Three identical cameras on a firefighting robot each need a metal housing that goes into a bored seat from outside.

The camera is a cylinder, 52 mm across and 50 long. Its window, 45.5 across, stands 3 mm proud in front, and the cable leaves at the back. It is cemented in from behind.

The seats are 62 mm H7 bores in aluminium with flat faces round them. The shallowest wall is 10 mm thick, and behind it is open space. The can is pressed in and must stop at a defined depth. In one place, screws from the side press on it behind the seat.

Expect hose water, heat, and knocks to the front; the window must not be the outermost point. Make 360 a year.

Camera axis and seat must agree, so bore and seat are turned in one chucking, from 6061.

The seat is 62.1 mm across, 0.1 over the bore. That strains the can most at its bore, by up to 0.1 / 52.2, about 130 MPa, well inside the alloy's strength. It is only 12 mm long. Behind it a short cone leads down to 61 mm, so the can enters freely and is pressed over the last stretch only.

A 76 mm flange stops it on the face round the seat. The flange is 10 mm thick, and the camera rests inside it on a lip with a 46 mm opening. The window ends 3 mm behind the lip's front, where a knock meets metal first.

The 52.2 mm bore is 0.2 wider than the camera, because pressing the can in narrows it. The wall under the seat is thin, so the bore there closes by about as much as the outside, up to 0.1. That still leaves a thin gap for cement, at least 0.1 across, where a 52.1 mm bore could be left with none. The camera is cemented in only after the can has been pressed home, so the closing bore can't squeeze it. At the seat that a saddle closes from behind, with a hole of only 50 mm, this is done before the saddle is screwed on. The 4.4 mm wall behind the seat bears the side screws.

The part in OpenSCAD (millimetres):

```openscad
// Camera can. Holds a camera, which is cemented in after the can is pressed home;
// z = 0 is the face that the can is pressed against.

$fn = 192;

CAN_D = 62;

// The point at a distance from a, on the way to b.
function toward(a, b, distance) = a + (b - a) / norm(b - a) * distance;

// Half the section of a round piece, by [diameter, z]; a corner [d, z, c] is chamfered.
module section(corners) {
    n = len(corners);
    spots = [for (c = corners) [c[0] / 2, c[1]]];
    polygon([
        for (k = [0 : n - 1])
            each len(corners[k]) == 3
                ? [for (j = [k + n - 1, k + 1]) toward(spots[k], spots[j % n], corners[k][2])]
                : [spots[k]]
    ]);
}

// the bore has 0.2 over the camera: the press fit takes up to 0.1, and the rest is for cement
rotate_extrude()
    section([
        [52.2, -44, 0.5],
        [CAN_D - 1, -44, 0.5],
        [CAN_D - 1, -14],
        [CAN_D + 0.1, -12],
        [CAN_D + 0.1, 0],
        [76, 0],
        [76, 10, 2],
        [46, 10, 2],
        [46, 4],
        [52.2, 4]
    ]);
```
